One side's wheel drive slides on two upright rods. This part holds the rods under the chassis and comes out downward with the drive.

- Datum: the robot's axis, x outward, y fore and aft; heights from the chassis underside.
- Chassis: M5 threads at (132, ±75) and (243, ±60), round an opening that reaches y = ±84 at the rods.
- Rods: 12 mm, ends tapped M6, standing at (179, ±60), level with the underside.
- Wheel: 127 mm across, x from 192 to 228, axle 6.5 below the underside, travel 12 up and down. Its hub and end screw, 30 across, reach x = 245.5.
- Motor bracket: 88 wide, inboard of the wheel.
- Room: a ring of radius 273 outside; castor plates from y = −93.
- Load: up to 167 N on the wheel, 31 mm outboard of the rods.
- Wet floors. 200 a year.

The part has to surround a wheel and still come away in one piece, so it is a flat C, open towards the robot's middle. I laser-cut it from 4.76 mm mild steel and zinc-plate it against mop water.

The window for the wheel runs from x = 189 to 231 and to y = ±67. That leaves 3 mm beside the tyre and 3.5 mm at its ends. A notch to x = 249 clears the hub's end screw by 3.5 mm and leaves a 15 mm link that joins the two arms. The arms start at y = ±47, which is 3 mm from the motor bracket.

The outer corners are cut back to stay inside the ring, and the long edges stop at y = ±89, short of the castor plates.

The wheel's offset brings 167 × 31 / 2 = 2.6 N m to each rod. Beside the wheel the arm is only 22 mm wide. Even if it took all of that there, the stress would be 2,590 / 83 = 31 MPa.

The part in CadQuery (millimetres):

```python
"""Drive plate."""

import cadquery as cq


def corners(x, y):
    return [(-x, -y), (x, -y), (x, y), (-x, y)]


CLEARANCE = {2.9: 3.2, 3: 3.4, 4: 4.5, 4.2: 4.5, 5: 5.5, 6: 6.6, 8: 9}  # holes for screws
THICK = 4.76
GEARHEAD_X = 152
ROD_Y = 60
ROD_OUT = 27
ROD_X = GEARHEAD_X + ROD_OUT
ROD_AT = corners(ROD_X, ROD_Y)
DRIVE_PLATE = [(249, 19), (231, 19), (231, 67), (189, 67), (189, 47), (120, 47), (120, 89), (250, 89), (264, 60)]  # the rods stand on it, and four screws hold it under the chassis
DRIVE_PLATE_HOLES = [(132, -75), (132, 75), (243, -60), (243, 60)]


plate = (
    cq.Workplane("XY")
    .polyline(DRIVE_PLATE[::-1] + [(x, -y) for x, y in DRIVE_PLATE])
    .close()
    .extrude(-THICK)
    .edges("|Z")
    .fillet(3)
)
plate = plate.pushPoints(ROD_AT[1:3]).hole(CLEARANCE[6])
plate = plate.pushPoints(DRIVE_PLATE_HOLES).hole(CLEARANCE[5])

result = plate
```
